The head holds the upper, locating end of a lift's screw and carries the plate of its motor. Datum: back plate's face, centre line, and the head's underside, which sits on the lift's housing.

- Screw axis 37 in front of the back plate.
- Two flanged bearings 6 × 22 × 7, flange 25 × 1.5, with a 1 mm shim between their inner rings. They take 400 N either way.
- Above them: a thin M6 nut, then a 16 mm coupling from height 18.5. Its lower set screw, at 24, is tightened from the front.
- Motor plate at height 27, with M4 at 11 from the back and ±26, and at 43 and +26.
- Back plate: M4 at ±18, heights 6 and 20.
- A 4 mm stop pin hangs down at 29 from the back, 15 off centre.
- The lift's housing is open on top, from 8 to 50 in front of the back plate and 38 wide.
- High in the stroke, the rotary table's housing passes in front of the head, 53 from the back plate.
- Four heads a year.

Both bearings must share one axis, so they share one bore. I mill the head from a 6061 block, 52 × 64 × 27 mm, and bore it 22 mm through a 12 mm floor. The bearings enter from opposite sides with their flanges outside. Each fills 5.5 mm, which leaves exactly the shim's 1 mm between them. Thrust either way presses a flange against solid metal, and no retaining ring is needed.

Above the floor a 26 mm room, 15 mm deep, takes the upper flange, the nut and the coupling's end. It leaves 2 mm of wall at the front. A 3.4 mm hole there, at height 24, lets the key reach the coupling's set screw.

The stop pin is pressed 6 mm into a blind hole. M4 threads, 8 mm deep, take the screws from back and top. The head is anodised black.

The model, in build123d:

```python
"""Lift head. x points to the front and z up; the back plate's face is at x = -119, the head's underside at z = 93."""

from types import SimpleNamespace
from build123d import *

X = Vector(1, 0, 0)
Z = Vector(0, 0, 1)
CUT = Mode.SUBTRACT
BELOW = (Align.CENTER, Align.CENTER, Align.MAX)
PITCH = {2: 0.4, 2.5: 0.45, 3: 0.5, 4: 0.7, 5: 0.8, 6: 1}
TAP_DRILL = {2: 1.6, 2.5: 2.05, 3: 2.5, 4: 3.3, 5: 4.2, 6: 5}
LEAD = 0.3  # lead-in chamfer of seats and shaft ends
PRESS = 0.01  # interference of bearings and dowels
STOP_PRESS = 0.02  # of the stop pins, which take blows


def facing(way, *points):
    """Places at these points whose z looks along way: the mouths of holes, the seats of screws."""
    return [Location(Plane(point, z_dir=way)) for point in points]


def down(places, depth):
    return [place * Pos(0, 0, -depth) for place in places]


def behind(places, depth):
    """The same holes, seen from their other end."""
    return [place * Rot(180, 0, 0) for place in down(places, depth)]


def both(size):
    return (-size, size)


def block(xs, ys, zs, mode=Mode.ADD, radius=0, about=Axis.Z):
    """A box between these limits, with its edges along one axis rounded."""
    (x0, x1), (y0, y1), (z0, z1) = sorted(xs), sorted(ys), sorted(zs)
    box = Solid.make_box(x1 - x0, y1 - y0, z1 - z0, Plane((x0, y0, z0)))
    add(box.fillet(radius, box.edges().filter_by(about)) if radius else box, mode=mode)


def hole(places, d, depth, lead=0):
    with Locations(*places):
        Cylinder(d / 2, depth, align=BELOW, mode=CUT)
        if lead:
            Cone(d / 2, d / 2 + lead, lead, align=BELOW, mode=CUT)


def seat(places, d, depth, lead=LEAD):
    """A reamed through hole with a lead-in at both mouths."""
    hole(places, d, depth, lead)
    hole(behind(places, depth), d, lead, lead)


def tapped(places, m, depth):
    """A blind thread, with the tap drill two pitches deeper."""
    hole(places, m, depth)
    hole(places, TAP_DRILL[m], depth + 2 * PITCH[m])


def reamed(places, d, depth, lead=0.2):
    """A blind reamed hole, with its pilot drill a little deeper."""
    hole(places, d, depth, lead)
    hole(places, round(d - 0.2, 1), depth + 0.6)


BACK_X = (-129, -119)
BACK_Z = (-20, 120)
BODY_Z = (-61, 93)
LIFT_AXIS = -82
HEAD_FRONT, HEAD_Y, HEAD_FLOOR, HEAD_ROOM, HEAD_R = -67, 32, 105, 26, 5
LIFT_STOP, LIFT_STOP_DEPTH, LIFT_STOP_SEAT = (4, 16), 6, facing(-Z, (-90, 15, BODY_Z[1]))  # the carriage meets this pin short of the bearing
TOP_Z = 134
HEAD_SCREWS = facing(-X, *[(BACK_X[0], y, z) for y in both(18) for z in (99, 113)])
TOP_SCREWS = facing(Z, *[(x, y, TOP_Z) for x, y in ((-108, -26), (-108, 26), (-76, 26))])  # the plug box covers the fourth corner
LIFT_BEARINGS = facing(-Z, (LIFT_AXIS, 0, BODY_Z[1])) + facing(Z, (LIFT_AXIS, 0, HEAD_FLOOR))
BIG_COUPLING = SimpleNamespace(d=16, length=18, bores=(5, 5), z=-13.5, screw=3, spread=3.5)
F636 = (6, 22, 7, 25, 1.5)

with BuildPart() as head:
    block((BACK_X[1], HEAD_FRONT), both(HEAD_Y), (BODY_Z[1], BACK_Z[1]))
    fillet(head.edges().filter_by(Axis.Z).group_by(Axis.X)[-1], HEAD_R)
    hole(facing(Z, (LIFT_AXIS, 0, BACK_Z[1])), HEAD_ROOM, BACK_Z[1] - HEAD_FLOOR)
    seat(LIFT_BEARINGS[:1], F636[1] - PRESS, HEAD_FLOOR - BODY_Z[1])
    reamed(LIFT_STOP_SEAT, LIFT_STOP[0] - STOP_PRESS, LIFT_STOP_DEPTH, LEAD)
    tapped(down(HEAD_SCREWS, BACK_X[1] - BACK_X[0]) + down(TOP_SCREWS, TOP_Z - BACK_Z[1]), 4, 8)
    key_z = TOP_Z + BIG_COUPLING.z - BIG_COUPLING.spread
    hole(facing(X, (HEAD_FRONT, 0, key_z)), 3.4, HEAD_FRONT - LIFT_AXIS)  # for the coupling's key

result = head.part
```
